This spindle links a motor's coupling to a chuck's adapter through one bearing, in a head that must stay short. Distances are from the rear face of the bearing's inner ring, forward positive.

- Inner ring: bore 35 mm, 0 to 10 mm; it may be touched up to 41 mm diameter. The housing's floor is at −3.5 mm, with a 52 mm bore ahead of it.
- Jaw coupling: 25 mm across, −11.5 to 18.5 mm. Its front hub, bore 12 mm, starts at 8.5 mm. The hub's clamp screw lies at 14 mm, 9 mm off the axis, and needs a 2.5 mm key from the side.
- Adapter: bears on the ring at 10 mm; 35 mm socket, floor at 27 mm. An M8 screw on the axis reaches back to 16.5 mm and pulls 6.2 kN through the ring. A 4 mm pin, 11 mm off the axis, stops rotation during tightening and stands 5 mm out.
- Torque 2.3 N m; 2,000 a year.

The coupling and the bearing want the same length of axis, so the spindle is a cup round the coupling. It is turned from C45, the space round the stub is milled, and the journal is ground to 34.99 mm.

The bore is 29 mm, 2 mm clear of the coupling, and leaves a 3 mm wall. On its floor stands a stub 12 mm across and 11 mm long for the front hub. A 7 mm window in the wall lets the key reach the hub's screw; it lies just ahead of the ring, under the adapter's socket.

A flange 41 mm across and 3 mm thick backs the ring, with a small relief for the grinding wheel. The front end stops at 26.5 mm, 0.5 mm short of the socket's floor, so the screw clamps the ring. The M8 thread is 12 mm deep and runs into the stub. The pin is pressed through the 7 mm front wall.

At the relief the wall's 269 mm² carries 6.2 kN at 23 MPa.

CAD program (OpenSCAD, mm):

```openscad
// Spindle. Rear end on z = 0, window at +y, drive pin at -y.

$fn = 192;

EDGE = 0.5;  // chamfer of edges and mouths
PLATE_T = 27;
FRONT = 40;
REAR = FRONT - PLATE_T;
DOWEL_TIGHT = 3.98;
CAP_SUNK = 2.5;
BEARING_BORE = 35;
BEARING_W = 10;
INNER_LAND = 41;
BEARING_Z = FRONT - CAP_SUNK - BEARING_W;
COUPLING_HUB = 10;
COUPLING_GAP = 10;
COUPLING_Z = REAR + 3;
COUPLING_L = 2 * COUPLING_HUB + COUPLING_GAP;
PINCH_Z = 4.5;
FIT = 0.02;  // comes off the stub's diameter
JOURNAL_D = BEARING_BORE - 0.01;
FLANGE_T = 3;
SPINDLE_L = 29.5;
SPINDLE_Z = BEARING_Z - FLANGE_T;  // rear end; the lengths below count from it
CUP_D = 29;
CUP_DEEP = COUPLING_Z + COUPLING_L + 1 - SPINDLE_Z;
STUB_D = 12;
STUB_TIP = COUPLING_Z + COUPLING_L - COUPLING_HUB - SPINDLE_Z;
WINDOW_D = 7;
WINDOW_Z = STUB_TIP + COUPLING_HUB - PINCH_Z;  // for the hub's key; the adapter covers it
RELIEF_W = 1.5;
RELIEF_DEEP = 0.3;
NOSE_SCREW = 8;
NOSE_TAP = 12;
DRIVE_PIN_R = 11;
eps = 0.01;

module body() {
    journal_r = JOURNAL_D / 2;
    relief_r = BEARING_BORE / 2 - RELIEF_DEEP;
    stub_r = (STUB_D - FIT) / 2;

    rotate_extrude()
        polygon([
            // flange
            [CUP_D / 2 + EDGE, 0],
            [INNER_LAND / 2, 0],
            [INNER_LAND / 2, FLANGE_T],
            // grinding relief
            [relief_r, FLANGE_T],
            [relief_r, FLANGE_T + RELIEF_W],
            // journal
            [journal_r, FLANGE_T + RELIEF_W],
            [journal_r, SPINDLE_L - EDGE],
            [journal_r - EDGE, SPINDLE_L],
            [0, SPINDLE_L],
            // stub
            [0, STUB_TIP],
            [stub_r - EDGE, STUB_TIP],
            [stub_r, STUB_TIP + EDGE],
            [stub_r, CUP_DEEP],
            // cup
            [CUP_D / 2, CUP_DEEP],
            [CUP_D / 2, EDGE]
        ]);
}

difference() {
    body();

    // nose screw
    translate([0, 0, SPINDLE_L - NOSE_TAP])
        cylinder(d = NOSE_SCREW, h = NOSE_TAP + eps);

    // drive pin
    translate([0, -DRIVE_PIN_R, -eps])
        cylinder(d = DOWEL_TIGHT, h = SPINDLE_L + 2 * eps);

    // window
    translate([0, JOURNAL_D / 2 - WINDOW_D, WINDOW_Z])
        rotate([-90, 0, 0])
            cylinder(d = WINDOW_D, h = WINDOW_D + eps);
}
```
